- Job: carry the air barrier of a hot cell arm down its straight trunk, between the folded sleeves at shoulder and wrist.
- All depths run down the trunk from the shoulder axis.
- Trunk: 90 mm in diameter down to 442 mm, then a foot of 98 mm down to 574 mm.
- Top: the shoulder sleeve's neck, with a 91.25 mm bore, ends at 138 mm and must lap over this cover by 12 mm.
- Bottom: this cover must lap over the wrist sleeve's neck, 99.6 mm outside, which starts at 476 mm. The lap ends at 558 mm.
- The cover doesn't move on the trunk, and must be held there against the pull of the wrist sleeve.
- Gamma radiation and wash-down.
- The press takes 500 mm; 20 pieces a year.

Nothing flexes here, so the cover needs no folds: it is a plain tube of clear silicone, 0.6 mm thick and 432 mm long, which the press can take in one piece.

It fits the 90 mm trunk closely in its top 12 mm, where the shoulder sleeve laps over it. From there it widens slowly to a 99 mm bore at 400 mm depth, so it is easily drawn on. Between 442 and 470 mm it fits the 98 mm foot closely. That length gives a firm seat for tie wire, which takes the wrist sleeve's pull before it reaches the glued lap at the top.

Below, the bore opens to 101 mm to pass over the wrist sleeve's neck, and closes to 99.7 mm in the last 8 mm for the glue. The piece is widest near its lower end, so the core comes out there with hardly any stretch.

The part in CadQuery (millimetres):

```python
"""Left arm cover."""

import cadquery as cq

PRESS = 0.03
TRUNK_D = 90
FOOT_D = 98
FOOT_TOP = 442
BOOT_WALL, BOOT_GLUE, BOOT_PLAY = 0.6, 0.08, 0.4
WRIST_NECK_BORE = FOOT_D + BOOT_PLAY
LAP = 2 * BOOT_WALL + BOOT_GLUE  # what a neck adds to the diameter of its seat
NECK_L = 12
BAND_W = 8
ELBOWS = {"left": dict(end=69, bulge=22, slim=1, taper=8, folds=((8, 7.5), (29, 2.6)), hem=((69, 61), (77, 57.5), (72, 52.5)), tuck=(62, 50.5), neck=(60, 138)),
          "right": dict(end=184, bulge=3, slim=6, taper=3, folds=((7, 7.5), (19, 2.2), (8, 5)), hem=((186, 67), (195, 63), (190, 57)), tuck=(166, 51), neck=(164, 246))}
FILM_END = 558
FILMS = {"left": ((400, FOOT_D + 1), (FOOT_TOP, FOOT_D), (470, FOOT_D), (475, FOOT_D + 2), (490, FOOT_D + 3), (535, FOOT_D + 3)),  # depth, bore
         "right": ((257, TRUNK_D), (400, FOOT_D + 4), (500, FOOT_D + 9), (535, FOOT_D + 9))}


def ring(z, d):
    """The point of the outer profile at depth z, over a bore d."""
    return cq.Vector((d - PRESS) / 2 + BOOT_WALL, z)


def neck(start, end, seat_d):
    return [ring(z, seat_d) for z in (start, end)]


def film_rings(unit):
    """z runs down from the shoulder. It hugs the trunk at its top, its seat under the tie wire, and the neck of the wrist sleeve at its end, and hangs loose between."""
    top = ELBOWS[unit]["neck"][1]
    loose = [ring(z, d) for z, d in FILMS[unit]]
    return neck(top - NECK_L, top, TRUNK_D) + loose + neck(FILM_END - BAND_W, FILM_END, WRIST_NECK_BORE + LAP)


def lining(rings):
    """The rings of the inside, one wall from those of the outside."""
    normals = [(b - a).normalized().cross(cq.Vector(0, 0, -1)) for a, b in zip(rings, rings[1:])]
    return [p + (m + n) * (BOOT_WALL / (1 + m.dot(n))) for p, m, n in zip(rings, normals[:1] + normals, normals + normals[-1:])]


rings = film_rings("left")
profile = [(p.x, p.y) for p in rings + lining(rings)[::-1]]

hose = cq.Workplane("XZ").polyline(profile).close().revolve(360, (0, 0), (0, 1))

result = hose
```
